Membrane cards lie on this surface while a dispenser writes reagent on them. It closes the vacuum channels of the platen body beneath.

1. The body is 100 mm wide, and y = 0 is the middle of its width. From the channels' middle, the surface may run from x = -329 (valve levers beyond) to x = 329.
2. Three channels, 4.2 mm wide, run along x from -314 to 314 at y = 16, -6 and -28. Each is a separate zone under half a bar of vacuum.
3. Cards up to 350 × 60 mm, weighing 10 g, must hold at accelerations of 16 m/s². Shorter cards leave part of a zone open, and the rest must still hold.
4. Users also hold cards with small magnets.
5. Salt buffer is spilt and wiped off daily.
6. The surface carries 10 N.
7. Quantity: 100 a year.

Magnets rule out aluminium and the common austenitic stainless steels. Polished 430 is magnetic and stands buffer that is wiped off, though salt left to dry can pit it. The body supports it everywhere but over the 4.2 mm channels, so 1 mm is enough for 10 N.

Each channel gets 15 holes at 40 mm pitch, so a 350 mm card covers at least eight in a row. A hole is only 0.5 mm through, which throttles the flow where no card lies. Its mouth opens to a 1.8 mm cup, so a covered hole pulls on 2.5 mm² instead of 0.2 mm². At half a bar, 24 cups hold with 24 × 2.5 × 0.05 = 3 N. A 10 g card at 16 m/s² needs 0.16 N, and friction of 0.2 gives 0.6 N.

The 658 × 100 mm outline is cut by laser. The holes are drilled and cupped in a jig. There are no screw holes, so the sheet is bonded down and its face stays clear.

The model, in CadQuery:

```python
"""Platen top."""

import cadquery as cq

BODY_X = (-340, 329)
BODY_W = 100
TOP_T = 1
ZONES_Y = (16, -6, -28)
NOTCH_L = 11
SUCTION_D, SUCTION_CUP, SUCTION_PITCH, SUCTION_COUNT = 0.5, 1.8, 40, 15  # an open hole throttles itself, and a covered one pulls on its whole cup

NOTCH_X = BODY_X[0] + NOTCH_L

mouths = [((k - (SUCTION_COUNT - 1) / 2) * SUCTION_PITCH, y) for y in ZONES_Y for k in range(SUCTION_COUNT)]
top = (
    cq.Workplane("XY", origin=(NOTCH_X, -BODY_W / 2, 0))
    .box(BODY_X[1] - NOTCH_X, BODY_W, TOP_T, centered=False)
    .faces(">Z")
    .workplane(origin=(0, 0, TOP_T))
    .pushPoints(mouths)
    .cskHole(SUCTION_D, SUCTION_CUP, 90)
)

result = top
```
